A small quadcopter's four arms are gripped from above by this plate, which is also the deck for its boards and battery. Coordinates are from the rotor centre, nose toward -y.

- M3 arm bolts at (±21.1, ±55.2) and (±10.8, ±53.0); 11 N of lift per arm, 79 mm outside the middle of its bolts.
- M3 board screws on a 30.5 mm square about (0, -27); M3 posts at (±22.5, 0).
- At the same level lie 2 mm thick guard ends, 10 mm wide and rounded, centred near (±22.6, -80) and (±23.9, 86.7). Four more posts stand on those, and all six carry one flat roof.
- Upright plates with 2 mm thick tabs: 8 mm long fore and aft at (±12, -77), 5 mm long across at (±13, 4).
- Battery strap, 15 x 1.5 mm, beside a 35 mm pack at y = 35.
- Two 3.2 mm battery leads come from below and rise near (±4.5, -18.5); they need tying at y = 74.5.
- 200 a year.

Six posts must end at one height although four of them stand on the guards. That fixes the thickness at the guards' 2 mm. The plate clamps the arms and carries the boards, so it is 7075-T6, routed and anodised.

It is 52 mm wide and 166 mm long. The nose narrows to 33 mm ahead of y = -73, which leaves about 1 mm to the guard ends there, and the rear edge stops at y = 80 for the same reason.

All the slots are 2.4 mm wide, so one cutter width serves the 2 mm tabs, the strap and the cable tie. Their round ends clear the tabs' corners, so nothing needs filing. Two slots at y = 74.5 leave an 8 mm web, and the tie pulls the leads against it. The window under the boards passes the leads; the others save weight.

The tied leads bend up past the rear edge of their window, at y = 0. A square edge there can chafe through their insulation and short the pack, so it is rounded to 0.5 mm on both faces, ahead of anodising. The rounding runs on round the window's rear corners.

The part in CadQuery (millimetres):

```python
"""Clamp plate."""

from math import cos, radians, sin
import cadquery as cq

PLATE_T = 2  # clamp plate and clear guards
POST_D = 6
MOTOR_X, MOTOR_Y = 93, 70.5
SWEEP = 12  # of the arms, from straight across
M3_CLEAR = 3.2
ARM_BOLTS = (73.5, 84)
POST_X = 22.5
POST_Y = (-80, 0, 87)
CLAMP_W, CLAMP_FRONT, CLAMP_REAR, NOSE_W, NOSE_Y = 52, -86, 80, 33, -73
CLAMP_WINDOWS = [(-75, 16, 14), (-27, 38, 20), (-21, 22, 42), (17, 22, 14), (34, 22, 14)]  # the battery leads rise through the third
STRAP_Y, STRAP_W, STRAP_T = 35, 15, 1.5
SLOT_W = 2.4  # takes a 2 mm tab, the strap or the cable tie
TIE_AT = (0, 74.5)
TIE_SPAN = 8
TIE_W = 2.5
CORNER_R = 2
LEAD_EDGE_R = 0.5  # where the battery leads bend up past the plate
STACK_Y = -27
STACK_HOLES = 30.5
CAMERA_W = 22
TAB_Y, TAB_L, TAB_PLAY = -77, 8, 0.4
CHEEK_X = (CAMERA_W + PLATE_T) / 2
BULKHEAD_TAB_X = 13
BULKHEAD_TAB_L = 5
BULKHEAD_Y = POST_Y[1] + POST_D / 2  # its front face
BATTERY = (35, 75, 29)  # the bay takes packs up to 30.5 high under the strap
SIDES = (-1, 1)


def polar(centre, radius, angle):
    return centre[0] + radius * cos(radians(angle)), centre[1] + radius * sin(radians(angle))


def both_sides(points):
    return [(side * x, y) for side in SIDES for x, y in points]


REAR_AXIS = (MOTOR_X, MOTOR_Y)
BOLTS = both_sides([(x, way * y) for way in SIDES for x, y in (polar(REAR_AXIS, -u, SWEEP) for u in ARM_BOLTS)])
STACK_CORNERS = both_sides([(STACK_HOLES / 2, way * STACK_HOLES / 2) for way in SIDES])
STACK = [(x, STACK_Y + y) for x, y in STACK_CORNERS]
BULKHEAD_SLOTS = both_sides([(BULKHEAD_TAB_X, BULKHEAD_Y + PLATE_T / 2)])
STRAP_SLOTS = both_sides([((BATTERY[0] + STRAP_T) / 2 + 0.2, STRAP_Y)])
TIE_SLOTS = [(TIE_AT[0] + side * (TIE_SPAN + SLOT_W) / 2, TIE_AT[1]) for side in SIDES]

half = [(NOSE_W / 2, CLAMP_FRONT), (NOSE_W / 2, NOSE_Y), (CLAMP_W / 2, NOSE_Y), (CLAMP_W / 2, CLAMP_REAR)]
plate = (
    cq.Workplane("XY")
    .polyline(half + [(-x, y) for x, y in half[::-1]])
    .close()
    .extrude(PLATE_T)
    .edges("|Z")
    .fillet(2 * CORNER_R)
)

for y, width, length in CLAMP_WINDOWS:
    window = (
        cq.Workplane("XY")
        .box(width, length, PLATE_T, centered=(True, True, False))
        .edges("|Z")
        .fillet(2 * CORNER_R)
        .translate((0, y, 0))
    )
    plate = plate.cut(window)

slots = (
    cq.Workplane("XY")
    .pushPoints(BULKHEAD_SLOTS)
    .slot2D(BULKHEAD_TAB_L - TAB_PLAY + SLOT_W, SLOT_W)
    .pushPoints(STRAP_SLOTS)
    .slot2D(STRAP_W + 1 + SLOT_W, SLOT_W, 90)
    .pushPoints(both_sides([(CHEEK_X, TAB_Y)]))
    .slot2D(TAB_L - TAB_PLAY + SLOT_W, SLOT_W, 90)
    .pushPoints(TIE_SLOTS)
    .slot2D(TIE_W + SLOT_W, SLOT_W, 90)
    .extrude(PLATE_T)
)
plate = plate.cut(slots)

y, _, length = CLAMP_WINDOWS[2]
plate = (
    plate.edges("|X")
    .filter(lambda e: abs(e.Center().y - (y + length / 2)) < 0.1)
    .fillet(LEAD_EDGE_R)  # rear edge, both faces
)

holes = (
    cq.Workplane("XY")
    .pushPoints(both_sides([(POST_X, POST_Y[1])]) + BOLTS + STACK)
    .circle(M3_CLEAR / 2)
    .extrude(PLATE_T)
)
result = plate.cut(holes)
```
